This piece closes the foot of a safety gate's upright housing, stands on the floor and carries the lower end of the mesh roller. Datum: floor z = 0, roller axis x = y = 0, opening toward +x.

- Housing: 60 mm square over its crowned sides, with an 8 mm round bead on each corner, centred at x, y = ±25.3; 1.4 mm walls, ends at z = 26. Ports for 2.9 mm tapping screws at x, y = ±23.5. Two 2.4 mm lips flank its mesh slot at x = 27 to 33, y = 15.3 and 20.7.
- Roller hub: 33 mm flange, underside at z = 24; bore 10.4 mm, 14 mm deep.
- Steel rod, 5 mm square, lower end at z = 28: must not turn under 230 N mm.
- Steel bracket from the back, 36 mm wide: plate top at z = 18.5, and a 2.5 mm lip up to z = 26 at x = -23.65 to -21.15.

Hub and bracket lip each see 200 N along x. The floor gets mopped. 60,000 a year.

The cap is a bearing, a rod anchor and a structural end at once, so I mould it in one piece in PA6-GF30, which is stiff and doesn't rust.

It is a cup open toward the floor, with a 2.5 mm deck against the housing. Four locators reach 3 mm into the housing with 0.1 mm of play a side, and screws pass through the deck into the ports. Two noses carry on the lines of the slot's lips.

A 10 mm spigot rises 12 mm for the hub, in a shallow 35 mm well that takes the flange. It is cored from below; there 200 N × 6 mm / 88 mm³ gives about 14 MPa. Its top holds an 8 mm deep square socket for the rod.

The bracket enters by a notch in the back wall. Two pads rest on its plate, and its lip passes through a 3.1 mm slot in the deck, so the pull goes into steel and not into the screws. Four corner feet, 1.5 mm high, stand on the floor.

The model, in CadQuery:

```python
"""Bottom cap. Built with its feet up, and mirrored at the end; z = 0 stays on the housing's end, 26 mm above the floor."""

from math import cos, radians, sin
import cadquery as cq

FINE = 0.75
PLAY = 0.2
WALL, FLOOR, INSIDE_R = 2.2, 2.5, 0.6
SIDE, CROWN, CORNER, BEAD_D, BEAD_AT = 60, 1, 10, 8, 25.3
SLOT, LIP_W, LIP_L, LIP_X, NOSE_H = 3, 2.4, 6, 33, 9
CAP_H = 26
FOOT_H = 1.5
FOOT_GAP = 42
SKIN, BORE_CORNER, LOCATOR_H = 1.4, 6, 3
PORT_AT = 23.5
SCREW_HOLE = 3.3
ROOM = SIDE - 2 * WALL
MESH_T = 0.4
BAND_T = 0.3
LAYER = 0.8
HALF_TURNS = 7
TUBE_D = 30
HUB_Z = 24
HUB_D = 33
SPIGOT_D = 10
CENTRE_Z = 28
SQUARE = 5
SOCKET = 8
WRAP_R = TUBE_D / 2 + BAND_T + MESH_T / 2 + 0.05
MESH_Y = WRAP_R + LAYER * (HALF_TURNS - 1) / 2
BRACKET_T = 2.5
BRACKET_W = 36
BRACKET_GAP = 6.5
BRACKET_R = 2
BRACKET_PLAY = 0.3
BRACKET_Z = 16
BACK_X = -(SIDE + BRACKET_PLAY) / 2 - BRACKET_T


def polar(r, degrees):
    return r * cos(radians(degrees)), r * sin(radians(degrees))


def corners(at):
    return [(at, at), (-at, at), (-at, -at), (at, -at)]


def level(z):
    return cq.Workplane("XY", origin=(0, 0, z))


PORTS = corners(PORT_AT)
LIPS = [(LIP_X - LIP_L / 2, MESH_Y + way * (SLOT + LIP_W) / 2) for way in (-1, 1)]


def peg(d, z0, z1, at=((0, 0),), draft=FINE):
    """Round bosses or holes, d across at z0 and narrowing toward z1."""
    return level(z0).pushPoints(at).circle(d / 2).extrude(z1 - z0, taper=draft)


def rib(w, l, z0, z1, at=((0, 0),), draft=FINE):
    """Ribs or pockets, w by l at z0 and narrowing toward z1."""
    return level(z0).pushPoints(at).rect(w, l).extrude(z1 - z0, taper=draft)


def bowed(side, corner, z=0):
    """The housing's outline: a square with crowned sides."""
    ends = corners(side / 2 - CROWN)
    outline = level(z).moveTo(*ends[-1])
    for k in range(4):
        outline = outline.threePointArc(polar(side / 2, 90 * k), ends[k])
    face = cq.Face.makeFromWires(outline.close().val())
    return level(z).add(face.fillet2D(corner, face.Vertices()))


def end_cup(height):
    """The cup with its locators, noses and bracket seat: z = 0 lies on the housing's end, and the cup opens away from it."""
    room = (
        bowed(ROOM + 0.3, 3.5, height)
        .extrude(FLOOR - height, taper=FINE)
        .faces("<Z").edges().fillet(INSIDE_R / 2)
    )
    cup = bowed(SIDE, CORNER).extrude(height, taper=FINE)
    cup = cup.union(peg(BEAD_D, 0, height, corners(BEAD_AT)))
    for x, y in LIPS:  # a nose runs out each lip of the slot
        sections = [
            level(z).pushPoints([(x - back, y)]).slot2D(LIP_L, width).val()
            for z, back, width in ((0, 0, LIP_W), (NOSE_H, 3.6, LIP_W / 2))
        ]
        cup = cup.union(cq.Workplane(obj=cq.Solid.makeLoft(sections)))
    cup = cup.cut(room)
    # four locators inside the housing
    locators = (
        bowed(SIDE - 2 * SKIN - PLAY, BORE_CORNER).extrude(-LOCATOR_H)
        .cut(bowed(SIDE - 2 * SKIN - 2 * WALL, BORE_CORNER).extrude(-LOCATOR_H))
        .cut(rib(26, 36, 0, -LOCATOR_H, corners(SIDE / 2), 0))
    )
    cup = cup.union(locators).cut(peg(SCREW_HOLE, 0, FLOOR, PORTS, 0))
    # the bracket comes down a notch onto two pads, and its lip takes the mesh's pull in a slot of the floor
    seat, slot = height - BRACKET_Z - BRACKET_T, BRACKET_W + 2 * BRACKET_PLAY
    pads = [(BACK_X + BRACKET_T + BRACKET_GAP / 2, y) for y in (4 - slot / 2, slot / 2 - 4)]
    return (
        cup.cut(rib(8, slot + 0.6, height, seat - BRACKET_R, [(-SIDE / 2, 0)]))
        .union(rib(BRACKET_GAP - 2 * BRACKET_R, 4, FLOOR, seat, pads))
        .cut(rib(BRACKET_T + 2 * BRACKET_PLAY, slot, 0, FLOOR, [(BRACKET_GAP + (BRACKET_T - SIDE) / 2, 0)], 0))
    )


well, seat = CAP_H - HUB_Z, CAP_H - CENTRE_Z
cap = (
    end_cup(CAP_H)
    .cut(rib(2 * SIDE, FOOT_GAP, CAP_H, CAP_H - FOOT_H, draft=0))
    .cut(rib(FOOT_GAP, 2 * SIDE, CAP_H, CAP_H - FOOT_H, draft=0))
    # a well and a spigot for the hub, and a socket for the centre rod
    .union(peg(HUB_D + 2 + 2 * FLOOR, FLOOR, well + FLOOR, draft=0))
    .cut(peg(HUB_D + 2, 0, well, draft=0))
    .union(peg(SPIGOT_D, well, seat - SOCKET))
    .cut(peg(SPIGOT_D - 2 * WALL, well + FLOOR, seat + FLOOR).faces("<Z").edges().fillet(INSIDE_R))
    .cut(rib(SQUARE + 2 * PLAY, SQUARE + 2 * PLAY, seat - SOCKET, seat))
)

result = cap.mirror("XY")
```
